On the outside of a toy loader's left cab wall the driver needs a rail to pull himself up by, and a rear-view mirror near its upper end. I'd like both from you as one job.

The wall is flat and 3 mm thick. Two 2 mm holes go right through it, 32.2 mm apart, on a line that leans 6° back from upright. Use the midpoint between them, on the outer face, as datum. Nothing may stick out inside the cab. Outside, stay within 13 mm of the wall, or the machine grows wider than its tracks.

Some child will lift the loader by this rail: 3.6 N with a full bucket. It is pushed in by hand and gets wet. 60,000 a year.

Rail and mirror become one flat ABS moulding, so there is no tiny mirror to lose. The rail is a hoop of 2.4 mm round bar whose feet are 32.2 mm apart. Its centre stands 3 mm off the wall, which keeps the legs short. Lifted in the middle it sees 3.6×32.2/4 = 29 N mm, or 21 MPa on 1.36 mm³, and ABS holds that.

The mirror is a plate 1.4 mm thick and 6 mm wide near the upper end. It reaches 7.5 mm from the wall, well inside the 13 mm allowed.

The pegs are 2.8 mm long, so they end 0.2 mm short of the wall's inner face. Four crush ribs on each make the press fit, and a flared foot stops it on the wall. As everything lies in one plane, a two-part mould is enough. The gate goes on the mirror's outer edge, clear of both seats.

The model, in CadQuery:

```python
"""Grab rail."""

from math import dist
import cadquery as cq

TIGHT = 0.1
CREST = 0.15  # width of a knurl's rib, as a share of its hole
LEAD = 0.3  # lead-in chamfer
SMALL_PEG = 2
RAIL_D = 2.4
CAB_SIDE = 3
GRAB_FOOT, GRAB_HEAD, GRAB_HIGH = (40.2, 9), (36.7, 41), 3


def knurl(hole, low, high):
    """Four crush ribs for that hole, on a core that slips in it; along -y, with a lead-in at the tip."""
    r = (hole + TIGHT) / 2
    base = cq.Workplane("XZ").workplane(offset=low)
    core = base.circle((hole - TIGHT) / 2).extrude(high - low)
    ribs = base.polygon(4, 2 * r + CREST * hole).extrude(high - low)
    envelope = base.circle(r).extrude(high - low).faces("<Y").chamfer(LEAD + TIGHT)
    return core.union(ribs).intersect(envelope)


def foot(hole, length, root=0.3):
    """A collar with a knurled press peg below it."""
    collar = (
        cq.Workplane("XY")
        .polyline([(0, 0), (hole / 2 + 0.6, 0), (1.3, 0.9), (0, 0.9)])
        .close()
        .revolve(360, (0, 0), (0, 1))
    )
    return collar.union(knurl(hole, -root, length))


def rail(span, high, hole, length, corner):
    """A hoop in the XY plane, standing on y = 0, with a collar and a peg at each foot."""
    path = (
        cq.Workplane("XY")
        .moveTo(-span / 2, 0)
        .lineTo(-span / 2, high - corner)
        .tangentArcPoint((corner, corner))
        .lineTo(span / 2 - corner, high)
        .tangentArcPoint((corner, -corner))
        .lineTo(span / 2, 0)
    )
    hoop = cq.Workplane("ZX", origin=(-span / 2, 0, 0)).circle(RAIL_D / 2).sweep(path)
    end = foot(hole, length)
    return hoop.union(end.translate((-span / 2, 0, 0))).union(end.translate((span / 2, 0, 0)))


span = dist(GRAB_FOOT, GRAB_HEAD)
mirror = (
    cq.Workplane("XY")
    .box(6, 4.5, 1.4)
    .edges("|Z")
    .fillet(0.8)
    .translate((span / 2 - 6, GRAB_HIGH + 4.5 / 2, 0))
)

result = rail(span, GRAB_HIGH, SMALL_PEG, CAB_SIDE - 0.2, 1.6).union(mirror)
```
